Wrist leads pass through the middle of a robot's roll drive, whose hollow input shaft spins at about 3,100 rpm while the forearm and the leads turn slowly; something that turns with the forearm must keep them apart. From the drive's output face the shaft, 29 mm in bore, reaches 70 mm back, a pulley web with a 28 mm bore ends at 72.5 mm, its screw heads at 75.5 mm, and a fixed cable grommet begins at 77 mm. The forearm clamps onto the output face and has a recess there, 66 mm across and 3 mm deep. Four leads 5.5 mm thick must be drawn through one by one, two of them with plugs 18 mm across. Assume 10 N of side load from the leads at the far end, and 300 pieces a year.

A thin tube with a flange fits the gap. The flange, 65.8 mm across and 2.9 mm thick, is held between output face and forearm, so it turns with them and needs no screws. It is 0.1 mm thinner than the recess is deep: a 3 mm flange, if slightly over size, would hold the forearm off the output face, and the forearm's screws would slacken as the acetal creeps. The 0.1 mm of play lets the far end swing only 0.1 × 76 / 65.8 = 0.12 mm.

Turned acetal is slippery and soft toward cable jackets, and it can't score the steel shaft if it ever touches.

The tube is 26.5 mm outside, which keeps 0.75 mm all round in the pulley's web and 1.25 mm in the shaft. The 24 mm bore leaves a 1.25 mm wall and passes both 18 mm plugs: beside the first lead the second plug needs 18 + 5.5 = 23.5 mm, 0.5 mm more than a 23 mm bore would give. At 10 N the free end moves 10 × 76³ / (3 × 2,800 × 7,900) = 0.07 mm. With the flange's play, which adds 0.12 mm of swing and 0.1 mm sideways, that makes 0.29 mm, less than half the gap in the web.

It reaches 76 mm back: past the screw heads, so that no lead can touch them, and 1 mm short of the grommet. The bore is flared at the flange and chamfered at the far end, where leads would otherwise rub on an edge.

The model, in CadQuery:

```python
"""Roll sleeve. Turns with the forearm, and keeps the wrist leads off the roll reducer's fast hollow shaft."""

import cadquery as cq

SLIP = 0.1  # an easy spigot is this much under its bore
LEAD = 0.5  # lead-in chamfer
SLEEVE_D, SLEEVE_BORE, SLEEVE_LENGTH, SLEEVE_FLANGE, SLEEVE_RIM = 26.5, 24, 76, 66, 3  # the last two are the width and depth of the forearm's recess


def spigot(d, play):
    return (d - play) / 2


SLEEVE_FACE = SLEEVE_RIM - SLIP  # under the recess's depth, so that the forearm seats on the output face
flange_radius = spigot(SLEEVE_FLANGE, 2 * SLIP)

# half a lead-in outside, which leaves the thin wall a flat end
SLEEVE_PROFILE = [
    (SLEEVE_D / 2 - LEAD / 2, -SLEEVE_LENGTH),
    (SLEEVE_D / 2, LEAD / 2 - SLEEVE_LENGTH),
    (SLEEVE_D / 2, 0),
    (flange_radius, 0),
    (flange_radius, SLEEVE_FACE - LEAD),
    (flange_radius - LEAD, SLEEVE_FACE),
    (SLEEVE_BORE / 2 + 2, SLEEVE_FACE),
    (SLEEVE_BORE / 2, SLEEVE_FACE - 2),
    (SLEEVE_BORE / 2, 2 - SLEEVE_LENGTH),
    (SLEEVE_BORE / 2 + LEAD, -SLEEVE_LENGTH),
]

sleeve = cq.Workplane("XZ").polyline(SLEEVE_PROFILE).close().revolve(360, (0, 0, 0), (0, 1, 0))

result = sleeve
```
